Where two links of a robot arm meet there is a seam with a row of screw heads on each side. Design a cover for it, 15 a year.

Take the joint's middle plane as zero. Each link ends in a lip 88.6 mm across, from 2 to 15 mm on its side; beyond 15 mm the skin is 92 mm across. The screw heads lie flush in the lips at ±7.5 mm. Between the lips nothing is wider than 88 mm.

The cover must stay with the link on the negative side, while the other turns inside it at up to 180°/s. It goes on last, when both links are already in place, and must come off again for service without dismantling the arm. It should not stand out beyond the skin. No load but its own grip; sun, rain and dust.

It can't be threaded over a finished arm, so it has to open sideways. I make it a slit band, at most 1.5 mm thick, printed in PA12. Even pulled out straight, a band this thin strains by only 0.75/45 = 1.7%, which nylon survives.

On the fixed side the bore is 88.3 mm, 0.3 under the lip, but so thin a band hardly grips. Opened by 0.94 mm, with nylon's 1700 MPa and at most 29.2 × 1.5³/12 = 8.2 mm⁴, it pulls with 0.94 × 1700 × 8.2/(3π × 44.9³) = 0.015 N, and it weighs 0.1 N. By that pull alone the turning link could drag it round, and it would miss the need to stay with the fixed one. So the fixed lip first gets a turn of double-sided acrylic tape, 0.1 mm thick and 10 mm wide, which peels off for service. Clear of the screw heads and the slit it sticks on about 2500 mm², and even at 0.01 MPa, which is little for such tape, that holds 2500 × 0.01 = 25 N.

The 0.6 mm slit then opens by about 1.6 mm when the band is on. Just past the fixed lip the bore steps up to 89.2 mm through a short taper. Opened over lip and tape, that leaves 0.55 mm all round for the turning lip.

The outside is 91.3 mm, and 91.8 mm once it is on, just below the skin. At 29.2 mm long it has 0.4 mm of play at each shoulder, so the links' own shoulders keep it in place lengthwise, the tape keeps it from turning, and no screw is needed. It covers both rows of screws.

The model, in build123d:

```python
"""Sleeve large."""

from collections import namedtuple
from functools import cache
from math import dist
from build123d import *

Size = namedtuple("Size", "name r lip gear ring flex stator brake shield leads stack screw ratio back")
LARGE = Size("large", 46, 15, 35, 28.4, 21.3, 25, 24, 34, 26.5, 14, 3, 120, 3)
MOUTH_GAP = 2
LIP_IN = 1.7
SLEEVE_T = 1.5
SLEEVE_GRIP = 0.15


def chamfered(section):
    """The corners (r, z) of a turned section; a third number chamfers that corner."""
    corners = []
    for before, corner, after in zip(section[-1:] + section[:-1], section, section[1:] + section[:1]):
        for other in (before, after) if len(corner) == 3 else (None,):
            share = corner[2] / dist(corner[:2], other[:2]) if other else 0
            corners.append(tuple(a + share * (b - a) for a, b in zip(corner[:2], other or corner)))
    return corners


def turned(section, mode=Mode.ADD):
    """Revolves a section about z."""
    with BuildSketch(Plane.XZ) as sketch:
        Polygon(*chamfered(section), align=None)
    revolve(sketch.sketch, Axis.Z, mode=mode)


def block(x0, x1, y0, y1, z0, z1, mode=Mode.ADD):
    with Locations(((x0 + x1) / 2, (y0 + y1) / 2, (z0 + z1) / 2)):
        Box(abs(x1 - x0), abs(y1 - y0), abs(z1 - z0), mode=mode)


@cache
def make_sleeve(size):
    """A slit band that springs onto the fixed link's lip, clears the turning one, and is captive between their shoulders.
    Double-sided tape on the fixed lip, 0.1 thick and 10 wide, keeps it from turning."""
    with BuildPart() as sleeve:
        grip, clear, half = size.r - LIP_IN - SLEEVE_GRIP, size.r - LIP_IN + 0.3, size.lip - 0.4
        turned([(grip, -half), (grip + SLEEVE_T, -half, 0.4), (grip + SLEEVE_T, half, 0.3), (clear, half), (clear, -1), (grip, -MOUTH_GAP)])
        block(0, size.r, -0.3, 0.3, -size.lip, size.lip, Mode.SUBTRACT)
    return sleeve.part


result = make_sleeve(LARGE)
```
